Background: a drone's wing panels detach for transport. One part per side carries the bending from the panel's spar into the centre section's spar.

Datum: the panel's root plane, positive outward.
- Centre spar: tube with an inside 19.05 mm wide and 38.1 mm high, ending at −28 mm. The part slides in and out here.
- Panel spar: tube with an inside 19.05 mm square, starting at 0 and rising outward at 3°. The part is bonded in here.
- Both spar axes lie 7 mm above the chord line at the root.
- Bending at the root plane: 175 N m in a 4 g pull-up, with a factor of 1.5 against yield.
- Assembled outdoors, often with dirty hands.
- 400 a year.

The weakest place is where the part enters the smaller tube. There it is 18.5 mm thick and 18.75 mm high, with about 1.07 cm³ of section modulus. 175 N m gives about 160 MPa, a factor of 1.7 on the yield of 6061-T6.

I mill it from 25.4 mm plate, because the 3° bend and the step in height are then simply part of the outline. A bent bar would still lack the step. 

It reaches 140 mm into the panel spar and 142 mm into the centre spar. In the larger tube it grows to 37.5 mm high, with about 0.3 mm of play on each face for easy fitting. Chamfers of 1 mm lead it in. Four 22 mm holes along the middle of the deep end take out 76 g where bending stress is low. The 6.5 mm corners suit a 12.7 mm cutter.

The model, in build123d:

```python
"""Joiner."""

from collections import namedtuple
from build123d import *

Bar = namedtuple("Bar", "w h wall length start end", defaults=(0, 0))  # along x; wall 0: solid; start, end: mitres
BOND = 0.15
DIHEDRAL = 3
PANEL_ROOT = 674
SPAR_Z = 7
MAIN_SPAR = Bar(25.4, 44.45, 3.175, 1292)
PANEL_SPAR = Bar(25.4, 25.4, 3.175, 526)
JOINER_IN, JOINER_OUT, JOINER_PLAY, JOINER_CHAMFER, JOINER_HOLE, JOINER_HOLE_XS = 170, 140, 0.55, 1, 22, (-145, -110, -75, -40)


def outline(points, radius=0, plane=Plane.XY):
    """A polygon with rounded corners."""
    if sum(a[0] * b[1] - a[1] * b[0] for a, b in zip(points, [*points[1:], points[0]])) < 0:
        points = points[::-1]
    face = Face(Wire.make_polygon([(*p, 0) for p in points]))
    return plane * (face.fillet_2d(radius, face.vertices()) if radius else face)


JOINER_THICK = PANEL_SPAR.w - 2 * PANEL_SPAR.wall - JOINER_PLAY


def joiner_outline():
    """Deep in the main spar, shallow and raised by the dihedral in the panel's spar; x from the panel's root."""
    deep, shallow = MAIN_SPAR.h / 2 - MAIN_SPAR.wall - JOINER_PLAY / 2, PANEL_SPAR.h / 2 - PANEL_SPAR.wall - BOND
    shoulder = MAIN_SPAR.length / 2 - PANEL_ROOT + 2

    def raised(x, z):
        return tuple((Rot(0, 0, DIHEDRAL) * Pos(x, SPAR_Z + z)).position)[:2]

    low = [(-JOINER_IN, SPAR_Z - deep), (shoulder, SPAR_Z - deep), raised(-3, -shallow), raised(JOINER_OUT, -shallow)]
    high = [raised(JOINER_OUT, shallow), raised(-3, shallow), (shoulder, SPAR_Z + deep), (-JOINER_IN, SPAR_Z + deep)]
    return outline(low + high, 6.5)


with BuildPart() as joiner:
    with BuildSketch():
        add(joiner_outline())
        with Locations(*[(x, SPAR_Z) for x in JOINER_HOLE_XS]):
            Circle(JOINER_HOLE / 2, mode=Mode.SUBTRACT)
    extrude(amount=JOINER_THICK)
    chamfer([edge for face in joiner.faces().filter_by(Plane.XY) for edge in face.outer_wire().edges()], JOINER_CHAMFER)

result = joiner.part
```
